The slider of a linear axis is an aluminium block 90 mm long that rolls on one row of 3.175 mm balls at each flank. The balls leave the track at one end of the block, turn back through a bore and enter again at the other end, at up to half a metre a second. Aluminium can't carry them, so each flank has a groove for a harder track, made of two identical pieces, one turned over.

- From the line of ball centres, inwards: flank at 1 mm, groove floor at 3.6 mm. The groove is 6.00 mm high, centred on the line.
- The base's track comes to 0.45 mm on the other side of the line.
- Contact at 45 degrees on each piece, preloaded by 0.002 mm.
- Up to 85 N a ball for 4,000 km, and 570 N in a blow at an end stop.
- The balls must take up and lose their load smoothly.
- Grease should stay at the contact.

Needed: 24,000 a year.

Smooth entry is the main problem here: 27 balls are in the track at a time, and each meets the preload afresh on every round. So the flank is crowned. Over 5 mm near each end it eases back by 0.015 mm, more than the preload, and over the last millimetre it flares to 0.3 mm. A ball thus takes up its load gradually instead of striking an edge.

The contact load asks for hardened 100Cr6, milled from bar and ground. Each rail has a single flank of R1.7, placed to touch the ball at 45 degrees.

The section is 3.15 mm deep and 3.015 mm high, so a pair is pressed into the 6.00 mm groove with 0.03 mm of interference. Its face stands 0.45 mm short of the ball centres, which leaves 0.9 mm to the base's track. Back corners have 0.3 mm lead-ins.

Where the two flanks would meet, a small V-shaped relief reaches 1.95 mm behind the ball line. It holds grease and lies clear of the contacts.

CAD program (CadQuery, mm):

```python
"""Slider rail."""

import math
import cadquery as cq

BALL_D = 3.175
TRACK_X = 25
SLIDER_GAUGE = 42.8
GROOVE_H = 6
RAIL_GAP, RAIL_TIGHT, RAIL_LEAD_IN = 0.45, 0.03, 0.3
SLIDER_RAIL_BACK = TRACK_X - SLIDER_GAUGE / 2
ARCH_R, RELIEF_X, PRELOAD = 1.7, 1.95, 0.002
ARCH_SHIFT = (ARCH_R - BALL_D / 2 + PRELOAD) * math.cos(math.radians(45))
MOUTH, MOUTH_L, CROWN, CROWN_L = 0.3, 1, 0.015, 5  # all tracks flare at their ends; the slider's also ease off, so that a ball takes its load gradually
SLIDER_L = 90


def track_ease(length, crowned):
    """(y, how far the flanks stand back) at each place where that changes, from one end of a rail to the other."""
    end = length / 2
    half = [(end - MOUTH_L - CROWN_L, 0), (end - MOUTH_L, CROWN), (end, MOUTH)] if crowned else [(end - MOUTH_L, 0), (end, MOUTH)]
    return [(-y, ease) for y, ease in half[::-1]] + half


length = SLIDER_L
back = SLIDER_RAIL_BACK
relief = cq.Workplane("XZ").polygon(4, 2 * RELIEF_X).extrude(length / 2, both=True)
crowned = True

arch = (
    cq.Workplane("XY", origin=(-ARCH_SHIFT, 0, -ARCH_SHIFT))
    .polyline([(0, length / 2), (0, -length / 2)] + [(-ARCH_R - ease, y) for y, ease in track_ease(length, crowned)])
    .close()
    .revolve(360, (0, 0, 0), (0, 1, 0))
)

bar = (
    cq.Workplane("XZ")
    .moveTo(RAIL_GAP, 0)
    .rect(back - RAIL_GAP, (GROOVE_H + RAIL_TIGHT) / 2, centered=False)
    .extrude(length / 2, both=True)
    .edges("|Y and >X")
    .chamfer(RAIL_LEAD_IN)
    .cut(relief)
    .cut(arch)
)

result = bar
```
